Back shell of a toy robot's controller. Origin: middle of the back; x along, y across, z inward.

- Front shell: 112 x 72 mm, R5, meets it at z = 31 mm.
- Six AA cells lie along y, side by side at 14.6 mm, alternately reversed, axes at z = 3.5 mm. A lid hooks in at the long edge toward -y with two toes, 5.6 mm wide, at x = ±29.2 mm, and snaps at the other with a clip, 6.5 mm wide, at x = 0.
- Main board, 107 x 68 mm, 1.6 mm thick, underside at z = 17 mm. Both its long edges have notches at x = ±16 mm, 8.8 mm wide and 6.1 mm deep, which clear the side holes and their pins. Twelve contacts, 4 mm wide, hang from it to the cells' ends. A reversed cell must not touch its plus contact.
- Sockets, up to 12.2 mm wide, look out of both ends at y = ±8 and ±24 mm.
- Four screws at (±37, ±31) mm pass through into the front shell.
- Kit pins snap into both long sides at x = ±16 mm, z = 4, 12 and 20 mm (holes 4.9 mm, counterbored 6 x 0.8 mm). A boom pulls on some with 35 N each.
- 100,000 a year.

The cells and the board share one shell, so I make it a tray with two floors: a battery bay 10.8 mm deep, open to the back, whose roof lies under the board. Slots in that roof let the contacts come down with the board into niches at the cells' ends. Beside each plus contact stand two ribs, 6 mm apart. A plus pip passes between them; the flat end of a reversed cell stops short. Plus marks in the roof show the way round.

The walls are 1.5 mm, too thin for a pin's pull, so the twelve side holes go through thick blocks. Behind each is room for the pin's lip to open. Four columns carry the board and take the screw heads 14 mm deep.

It is injection moulded in ABS, which is tough and keeps its shape. Two slides form the side holes. The socket notches are open at the rim, with edges leaning 3 degrees, so the mould's halves shut there without more slides.

The part in build123d (millimetres):

```python
"""Controller base."""

from math import radians, tan
from build123d import *

PITCH = 8
DRAFT, CORE_DRAFT = 0.6, 1
SHUT_OFF = 3                            # the edges of an opening lean so far where the mould's halves shut on each other
CORNER_R, RIB_R = 0.6, 0.3              # inside corners of shells and rims, half a wall; roots of ribs
BEAM_W, BEAM_T = 7.6, 7.8
HOLE_D, SINK_D, SINK_DEPTH = 4.9, 6.0, 0.8      # the counterbore leaves a wall that fills
END_PLAY = 0.1
WALL = 1.3
CLEAR_D = 2.4
HEAD_ROOM = 4.5
JACK_W = 12.2
BRICK_L = 112
BRICK_W = 72
BRICK_R = 5
BRICK_SEAM = 31
BRICK_WALL = 1.5
LID_W = 55.8
CLIP_W = 6.5
CLIP_T = 1.1
CLIP_Y = (26.7, 30.6)
CLIP_TOP = 10
SIDE_HOLES_X, SIDE_HOLES_Z = (-2 * PITCH, 2 * PITCH), (4, 12, 20)
PORTS_Y = (-24, -8, 8, 24)
CELL_L = 50.3
CELL_PITCH = 14.6
CELLS = 6
BAY_L, BAY_W, BAY_Z = 88.6, 52, 10.8
GUARD_Y, GUARD_GAP, GUARD_T, GUARD_RAMP, PLUS_MARK = 24, 6, 1.2, 2.5, (5, 1, 0.3)   # only a cell's plus pip reaches the contact between two ribs
TOE_W = 5.6
TOE_TOP = 3
BRICK_SCREWS, BRICK_SCREW_SEAT = [(x, y) for x in (-37, 37) for y in (-31, 31)], 14
MAIN_BOARD_Z = 17
MAIN_BOARD_T = 1.6
CONTACT_W = 4
CONTACT_BACK, CONTACT_ROOM = 27.2, (24.1, 27.8)         # its back leans on the bay's roof; the room in which it springs
X, Y, Z = Vector(1, 0, 0), Vector(0, 1, 0), Vector(0, 0, 1)
LEAN, CORE_LEAN, SHUT_LEAN = [tan(radians(angle)) for angle in (DRAFT, CORE_DRAFT, SHUT_OFF)]
CELLS_X = [(n - (CELLS - 1) / 2) * CELL_PITCH for n in range(CELLS)]
PLUS_ENDS = [(x, -(-1)**n) for n, x in enumerate(CELLS_X)]          # each cell's place, and the way that its plus end looks
TOES_X = (-2 * CELL_PITCH, 2 * CELL_PITCH)
BOARD_TOP = MAIN_BOARD_Z + MAIN_BOARD_T


def disc(d, at=(0, 0)):
    with BuildSketch() as s:
        with Locations(at):
            Circle(d / 2)
    return s.sketch


def oblong(length, width, radius=0, at=(0, 0)):
    with BuildSketch() as s:
        with Locations(at):
            RectangleRounded(length, width, radius) if radius else Rectangle(length, width)
    return s.sketch


def outline(*points):
    with BuildSketch() as s:
        Polygon(*points, align=None)
    return s.sketch


def drafted(sketch, z0, z1, edge=0, taper=DRAFT):
    """The sketch drawn from z0 to z1, narrowing on its way; edge rounds its far rim."""
    with BuildPart() as p:
        extrude(sketch, abs(z1 - z0), dir=Z)
        if taper:
            draft(p.faces().filter_by(lambda f: abs(f.normal_at().Z) < 0.5), Plane.XY, taper)
        if edge:
            fillet(p.edges().group_by(Axis.Z)[-1], edge)
        if z1 < z0:
            mirror(about=Plane.XY, mode=Mode.REPLACE)
    return Pos(0, 0, z0) * p.part


def straight(sketch, z0, z1):
    return drafted(sketch, z0, z1, taper=0)


def turned(*points):
    """A profile of (radius, z) revolved about z."""
    with BuildPart() as p:
        with BuildSketch(Plane.XZ):
            Polygon(*points, align=None)
        revolve(axis=Axis.Z)
    return p.part


def brick_outline(by=0):
    return oblong(BRICK_L - 2 * by, BRICK_W - 2 * by, BRICK_R - by)


def side_holes():
    """Places of the pin holes in the controller's two long sides; z points outward."""
    return [Location(Plane((x, way * (BRICK_W / 2 - PITCH / 2), z), x_dir=X, z_dir=way * Y)) for way in (-1, 1) for x in SIDE_HOLES_X for z in SIDE_HOLES_Z]


def side_hole():
    """A pin hole that is open behind its land, for the pin's lip."""
    land, back = BEAM_T / 2 - SINK_DEPTH, PITCH / 2 - 0.5
    return turned((0, -back), (HOLE_D / 2 - back * LEAN, -back), (HOLE_D / 2 + land * LEAN, land), (SINK_D / 2, land), (SINK_D / 2 + land * CORE_LEAN, PITCH), (0, PITCH))


def contact_room(x, way, by=0):
    """The plan of the niche in which a contact springs, or of what lies so far round it."""
    return oblong(CONTACT_W + 0.4 + 2 * by, CONTACT_ROOM[1] - CONTACT_ROOM[0] + 2 * by, RIB_R + by, at=(x, way * sum(CONTACT_ROOM) / 2))


def battery_bay():
    """The room of the cells. Two ribs stand beside each plus contact, ramped for the cell's shoulder."""
    half = BAY_W / 2
    with BuildSketch() as plan:
        Rectangle(BAY_L + 0.2, BAY_W + 0.2)
        with Locations(*[(x, way * half) for x, way in PLUS_ENDS]):
            with GridLocations(GUARD_GAP + GUARD_T, 0, 2, 1):
                Rectangle(GUARD_T, BAY_W - 2 * GUARD_Y, mode=Mode.SUBTRACT)
        fillet(plan.vertices().filter_by(lambda v: abs(v.Y) > half), 1)
    with BuildPart() as p:
        add(drafted(plan.sketch, 0, BAY_Z, CORNER_R))
        add(Plane.YZ * straight(outline((-half, 0), (half, 0), (GUARD_Y - 0.2, GUARD_RAMP), (0.2 - GUARD_Y, GUARD_RAMP)), 1 - BAY_L / 2, BAY_L / 2 - 1))
    return p.part


def brick_base_blank():
    """The base's outside, with the battery bay and the screw wells."""
    long, wide, deep = PLUS_MARK
    clip_room = (BAY_W / 2 - 1, CLIP_Y[1] + CLIP_T + END_PLAY + BRICK_WALL * SHUT_LEAN)
    with BuildPart() as p:
        add(drafted(brick_outline(), BRICK_SEAM, 0, 1.2))
        add(battery_bay(), mode=Mode.SUBTRACT)
        for x, way in PLUS_ENDS:
            add([drafted(contact_room(x, end, 0.1), 0, BAY_Z) for end in (-1, 1)], mode=Mode.SUBTRACT)
            add([straight(oblong(*size, at=(x, way * CELL_L / 3)), BAY_Z, BAY_Z + deep) for size in ((long, wide), (wide, long))], mode=Mode.SUBTRACT)
        add(drafted(oblong(CLIP_W + 0.6, clip_room[1] - clip_room[0], at=(0, sum(clip_room) / 2)), 0, CLIP_TOP + 0.3, taper=SHUT_OFF), mode=Mode.SUBTRACT)
        for x in TOES_X:
            add(drafted(oblong(TOE_W + 0.4, LID_W - BAY_W, at=(x, -BAY_W / 2)), 0, TOE_TOP + 0.8), mode=Mode.SUBTRACT)
        for at in BRICK_SCREWS:
            add(drafted(disc(HEAD_ROOM + 0.2, at), 0, BRICK_SCREW_SEAT), mode=Mode.SUBTRACT)
    return p.part


def port_notches():
    """The notches of the seven ports and of USB, in the base's two ends."""
    return [drafted(oblong(PITCH, JACK_W + 0.3, at=(way * BRICK_L / 2, y)), BOARD_TOP - END_PLAY, BRICK_SEAM, taper=-SHUT_OFF) for way in (-1, 1) for y in PORTS_Y]


inner = BRICK_W / 2 - PITCH + SINK_DEPTH + END_PLAY
with BuildPart() as room:
    add(drafted(brick_outline(BRICK_WALL), BRICK_SEAM, BRICK_WALL))
    add(drafted(oblong(BAY_L + 2.4, BAY_W + 2.6, 2), 0, BAY_Z + WALL), mode=Mode.SUBTRACT)
    fillet(room.edges().group_by(Axis.Z)[0], CORNER_R)
    for x, y in BRICK_SCREWS:
        add(drafted(oblong(HEAD_ROOM + 2.8, PITCH, 2, at=(x, y)), 0, MAIN_BOARD_Z), mode=Mode.SUBTRACT)
    add(drafted(oblong(CELL_PITCH, 2 * WALL, at=(0, CONTACT_ROOM[1])), 0, BAY_Z + WALL), mode=Mode.SUBTRACT)      # round the lid's clip
    for way in (-1, 1):
        add([drafted(contact_room(x, way, WALL), 0, BAY_Z + WALL) for x in CELLS_X], mode=Mode.SUBTRACT)
        for x in SIDE_HOLES_X:
            add(drafted(oblong(BEAM_W + 0.6, PITCH, at=(x, way * (inner - 0.25 + PITCH / 2))), 0, SIDE_HOLES_Z[-1] + BEAM_W / 2), mode=Mode.SUBTRACT)
            add(drafted(oblong(SINK_D + 0.2, 1.4, at=(x, way * (inner - 0.65))), SIDE_HOLES_Z[-1] + PITCH / 2, SIDE_HOLES_Z[0] - SINK_D / 2))        # room for the pins' lips
with BuildPart() as p:
    add(brick_base_blank())
    add(room.part, mode=Mode.SUBTRACT)
    with Locations(*side_holes()):
        add(side_hole(), mode=Mode.SUBTRACT)
    for at in BRICK_SCREWS:
        add(straight(disc(CLEAR_D, at), 0, MAIN_BOARD_Z), mode=Mode.SUBTRACT)
    add(port_notches(), mode=Mode.SUBTRACT)
    for way in (-1, 1):
        for x in CELLS_X:       # the contacts come down through the bay's roof with their board
            add(drafted(contact_room(x, way, 0.1).moved(Pos(0, way * (CONTACT_BACK - CONTACT_ROOM[1] + 0.05))), MAIN_BOARD_Z, BAY_Z), mode=Mode.SUBTRACT)

result = p.part
```
